This is the floor of a 140 kg indoor delivery robot, 64 mm above the ground, inside a skin whose inner face runs from x = -481 to 470 and lies 245 mm (nose half) or 235 mm (tail half) from the centre line. It joins two upright beams at y = ±184. It also carries caster sockets with 19.8 mm spigots at (-357, ±157), 190 N each; arm pivots at (54, ±54), each on four M6 screws at 34 × 52.4 mm and two 6 mm dowels 34 mm apart along x; and M10 weld nuts with 12.4 mm collars at (249, ±54), pulled up by as much as 1 kN. Wheels of 200 × 36 mm with 92 mm bosses, 86 mm long, turn at (179, ±128), 100 mm above the ground; bumpers at both ends pass on knocks, and each hangs on four brackets, 20 mm wide, that hook over the plate's edge. The floor panels' studs need fifteen 14 mm holes for their grommets, two leads need 16 mm holes, and the charging block is held by two M5 screws from below. Small fittings need M4 threads, and 200 plates are needed a year.

Beams, sockets and nuts all have to join this plate, so it is weldable S235, laser-cut flat and powder-coated after welding. At 4 mm it gives an M4 thread more than five turns, so small fittings need no nuts.

Along most of each side the edge stays 9 mm inside the skin. At both ends it comes to within 0.5 mm of it, so along most of the bumper a knock goes into the plate's edge and not into the skin alone.

Each wheel gets a 204 × 46 mm opening, crossed by one of 80 × 92 mm for the boss, which dips into the plate's level. The laser cuts every hole in the same setting, so the dowel holes that aim the wheels and the 20 mm caster holes keep their positions to each other. The coat would narrow a bare 6 mm dowel hole by over 0.1 mm, and the dowel wouldn't go in. So the dowel holes are cut at 5.8 mm and reamed to 6.1 mm after coating; over 34 mm that play turns a wheel by less than 0.2°. The weld nuts centre themselves by their collars in 12.5 mm holes.

CAD program (build123d, mm):

```python
"""Base plate. At both ends its edge stands just behind the skin, and takes a bump along most of the bumper; notches let the bumper's eight brackets past."""

import math
from build123d import *

WALL = 3
GAP = 1
WHITE_Y, GREY_Y = 248, 238
NOSE = (-1, 484, WHITE_Y, 65, 115, 11.5, 12)
SKIRT = (1, 473, GREY_Y, 126, 540, 10, 15)
TAIL = (1, 422, GREY_Y, 108, 540, 12, 15)
FRONT_BUMPER, REAR_BUMPER = (NOSE, 65, 82), (SKIRT, 53, 65)  # end, where the rubber ends, where its cap ends
WHEEL_X = 179
WHEEL_Y = 128
WHEEL_R = 100
CASTER_X = -357
CASTER_Y = 157
BASE_Z = 64
BASE_T = 4
DECK_T = 6
BASE_TOP = BASE_Z + BASE_T
LOWER_Z, UPPER_Z = 226, 712
LOWER_TOP, UPPER_TOP = LOWER_Z + DECK_T, UPPER_Z + DECK_T
RIB_X = (-181.5, 10.5, 295)
TAB_T = 2
TAB_HOLE = 22
TAB_GAP = 8
PEG_FOOT = 16
FLOOR_HOLE = 14
BRACKET_W = 20
BRACKET_T = 4
BRACKET_LEG = 32
BRACKET_HOLE = 23
LEAD_HOLE = 16
ARM_L = 125
ARM_W = 36
ARM_Y = 54
PIVOT_X = WHEEL_X - ARM_L
BUSH_FLANGE = 2
SEAT_T = 12
SEAT_PITCH = 34
DOWEL_HOLE = 6.1  # as reamed after coating; the laser cuts 5.8
SEAT_OFF = ARM_W / 2 + BUSH_FLANGE + 0.2 + SEAT_T / 2
WELD_HOLE = 12.5
SPRING_ARM = 195
SPRING_X = PIVOT_X + SPRING_ARM
HUB_Z = 18
BATTERY = (186, 260, 155)
BATTERY_X = (RIB_X[0] + RIB_X[1]) / 2
STRAP_FOOT = 26
TRAY_X = -218
CHARGE_X = 440
CHARGE_FOOT_Y = 48
LEAD_HOLES = ((-226, 17), (335, 160))
COMPUTER, DRIVER, RELAY, CONTACTOR, CONVERTER = (160, 120, 52), (130, 96, 34), (100, 45, 60), (54, 40, 56), (74, 74, 32)
STANDBY, BRAKE_RELAY = (90, 74, 60), (54, 40, 30)
DRIVER_X, LUG = 349, 12
CLEAR = {3: 3.4, 4: 4.5, 5: 5.5, 6: 6.6, 8: 9, 10: 11}
SIDES = (-1, 1)
FORE = (-1, 0, 0)


def arcs(end, inset=0.0, shift=0.0):
    """The three arcs of half an end, from its tip to its side: centre, radius, first and last angle of the normal."""
    way, tip, half, corner, side, first, last = end
    a, b = math.radians(first), math.radians(90 - last)
    crown = (half - corner * (math.sin(b) - math.sin(a)) - side * (1 - math.sin(b))) / math.sin(a)
    x, y, out = tip - shift, 0, []
    for r, t0, t1 in ((crown, 0, first), (corner, first, 90 - last), (side, 90 - last, 90)):
        cx, cy = x - r * math.cos(math.radians(t0)), y - r * math.sin(math.radians(t0))
        out.append((way * cx, cy, r - inset, t0, t1))
        x, y = cx + r * math.cos(math.radians(t1)), cy + r * math.sin(math.radians(t1))
    return out


def arc_at(end, angle, inset=0.0, shift=0.0):
    return next(arc for arc in arcs(end, inset, shift) if abs(angle) <= arc[4])


def point_at(end, angle, inset=0.0, shift=0.0):
    """The point of an end whose normal lies at that angle from the tip; negative angles are on the -y side."""
    cx, cy, r, *_ = arc_at(end, angle, inset, shift)
    t = math.radians(abs(angle))
    return cx + end[0] * r * math.cos(t), math.copysign(cy + r * math.sin(t), angle)


def end_edges(end, inset=0.0, shift=0.0, first=-90, last=90):
    stops = [first, *(t for t in (end[6] - 90, -end[5], end[5], 90 - end[6]) if first < t < last), last]
    return [Edge.make_three_point_arc(*(point_at(end, t, inset, shift) for t in (a, (a + b) / 2, b))) for a, b in zip(stops, stops[1:])]


def between(one, other):
    """The face between two runs of edges that go the same way."""
    face = Face(Wire([*one, Edge.make_line(one[-1] @ 1, other[-1] @ 1), *other[::-1], Edge.make_line(other[0] @ 0, one[0] @ 0)]))
    return face if face.normal_at().Z > 0 else -face


def plan(end, back, inset=0.0, z=0.0, shift=0.0):
    """An end at height z, with straight sides back to x = back, or on to another end."""
    rest = end_edges(back, inset) if isinstance(back, tuple) else [Edge.make_line((back, inset - end[2]), (back, end[2] - inset))]
    return Pos(0, 0, z) * between(end_edges(end, inset, shift), rest)


def ribbon(end, first, last, outer, inner, z):
    """A strip along an end, between two angles and two insets."""
    return Pos(0, 0, z) * between(end_edges(end, outer, 0, first, last), end_edges(end, inner, 0, first, last))


def on_end(end, angle, z, inset=0.0, width=0.0):
    """A place on an end, its x pointing out; a flat piece of that width touches the curve with its edges."""
    inset += width**2 / 8 / arc_at(end, angle, inset)[2]
    return Location((*point_at(end, angle, inset), z), (0, 0, angle if end[0] > 0 else 180 - angle))


def on_side(x, y, z):
    return Location((x, y, z), (0, 0, math.copysign(90, y)))


def corners(dx, dy, x=0, y=0):
    return [(x + i * dx / 2, y + j * dy / 2) for i in SIDES for j in SIDES]


def flat(places):
    return [(p.position.X, p.position.Y) for p in places]


def lug_holes(size):
    return [(s * (size[0] + LUG) / 2, y) for s in SIDES for y in ((-size[1] / 3, size[1] / 3) if size[1] > 80 else (0,))]


TRAY_FACE = Plane((TRAY_X, 0, 0), (0, -1, 0), FORE).location  # on it: x is -y, y is z
HUBS = [Pos(WHEEL_X, s * WHEEL_Y, WHEEL_R) * Rot(0, 0, 90 + 90 * s) * Rot(90, 0, 0) for s in SIDES]
ARMS = [Pos(PIVOT_X, s * ARM_Y, WHEEL_R) for s in SIDES]
RODS = [(SPRING_X, s * ARM_Y) for s in SIDES]
SEATS = flat(ARMS)
CASTERS = [(CASTER_X, s * CASTER_Y) for s in SIDES]
FLOOR_STUDS = [[(x, s * y) for x, y in pairs for s in SIDES] + [(middle, 0)]
               for pairs, middle in ((((-425, 100), (-122, 200)), -270), (((-80, 200), (-5, 200)), 26), (((85, 200), (400, 120)), 270))]
WHITE_TABS = [[on_side(x, s * (WHITE_Y - WALL), z) for x, z in ((-148, BASE_TOP), (20, BASE_TOP), (-340, LOWER_TOP), (122, LOWER_TOP), (-290, UPPER_TOP))] for s in SIDES]
GREY_TABS = [[on_side(x, s * (GREY_Y - WALL), z) for x, z in ((185, BASE_TOP), (-100, UPPER_TOP), (60, UPPER_TOP))]
             + [on_end(end, s * angle, z, WALL, PEG_FOOT) for end, angle, z in ((TAIL, 88, LOWER_TOP), (TAIL, 82, UPPER_TOP))] for s in SIDES]
HEADER_TABS = [on_end(TAIL, s * 10, UPPER_TOP, WALL, PEG_FOOT) for s in SIDES]
BAND_TABS = [on_side(-228, s * (WHITE_Y - WALL), BASE_TOP) for s in SIDES]
SKIN_TABS = [*WHITE_TABS[0], *WHITE_TABS[1], *GREY_TABS[0], *GREY_TABS[1], *HEADER_TABS]
TABS = [tab * Pos(-TAB_GAP, 0) for tab in SKIN_TABS] + BAND_TABS
TAB_SCREWS = [tab * Pos(-TAB_HOLE, 0, TAB_T) for tab in TABS]
RAIL_ANGLES = {NOSE: (-10.7, -5, 5, 10.7), SKIRT: (-24, -7, 7, 24)}
BRACKETS = [on_end(end, angle, BASE_TOP, WALL, BRACKET_W) for end, angles in RAIL_ANGLES.items() for angle in angles]
BRACKET_SCREWS = [bracket * Pos(-BRACKET_HOLE, 0, BRACKET_T) for bracket in BRACKETS]
UNITS = {"Computer": (COMPUTER, TRAY_FACE * Pos(100, 610)), "Converter": (CONVERTER, TRAY_FACE * Pos(130, 470)),
         "Safety relay": (RELAY, TRAY_FACE * Pos(-110, 470)), "Standby supply": (STANDBY, TRAY_FACE * Pos(16, 470)),
         "Motor driver": (DRIVER, Pos(DRIVER_X, 0, BASE_TOP) * Rot(0, 0, -90)), "Brake relay": (BRAKE_RELAY, Pos(DRIVER_X, -115, BASE_TOP))}
CONTACTORS = [TRAY_FACE * Pos(x, 340) * Rot(0, 0, 90) for x in (-60, -140)] + [Pos(DRIVER_X, 115, BASE_TOP)]  # two for the drives, one for charging
UNIT_SCREWS = [place * Pos(x, y, 3) for size, place in [*UNITS.values(), *((CONTACTOR, place) for place in CONTACTORS)] for x, y in lug_holes(size)]
TRAY_SCREWS, DRIVER_SCREWS = ([p for p in UNIT_SCREWS if (p.position.X < 0) == front] for front in (True, False))
SEAT_SCREWS = [p for x, y in SEATS for p in corners(SEAT_PITCH, 2 * SEAT_OFF, x, y)]
DOWELS = [(x + s * SEAT_PITCH / 2, y) for x, y in SEATS for s in SIDES]
STRAP_SCREWS = corners(36, BATTERY[1] + 2 * STRAP_FOOT - 10, BATTERY_X)
CHARGE_FEET = [(CHARGE_X + 10, s * CHARGE_FOOT_Y) for s in SIDES]


def tab_holes(z):
    return flat(p for p in TAB_SCREWS if abs(p.position.Z - TAB_T - z) < 0.1)


BASE_TAPS = {4: tab_holes(BASE_TOP) + flat(DRIVER_SCREWS + BRACKET_SCREWS) + STRAP_SCREWS}
BASE_HOLES = {FLOOR_HOLE: sum(FLOOR_STUDS, []), CLEAR[5]: CHARGE_FEET, CLEAR[6]: SEAT_SCREWS, DOWEL_HOLE: DOWELS, WELD_HOLE: RODS, 20: CASTERS, LEAD_HOLE: LEAD_HOLES}


def hole_pattern(*tables):
    with BuildSketch() as pattern:
        for d, points in (row for table in tables for row in table.items()):
            with Locations(*points):
                Circle(d / 2)
    return pattern.sketch


with BuildPart() as part:
    with BuildSketch(Plane.XY.offset(BASE_Z)):
        add([ribbon(end, -last, last, WALL + 0.5, 20, 0) for end, _, last in (FRONT_BUMPER, REAR_BUMPER)])
        with Locations(*[Pos(0, 0, -BASE_TOP) * bracket for bracket in BRACKETS]):
            Rectangle(BRACKET_LEG, BRACKET_W + 2 * GAP, mode=Mode.SUBTRACT)
        add(plan(NOSE, 40, 12))
        add(plan(SKIRT, 0, 12))
        with Locations(*flat(HUBS)):
            RectangleRounded(2 * WHEEL_R + 4, 2 * HUB_Z + 10, 8, mode=Mode.SUBTRACT)
            RectangleRounded(80, 92, 8, mode=Mode.SUBTRACT)
        add(hole_pattern(BASE_TAPS, BASE_HOLES), mode=Mode.SUBTRACT)
    extrude(amount=BASE_T)

result = part.part
```
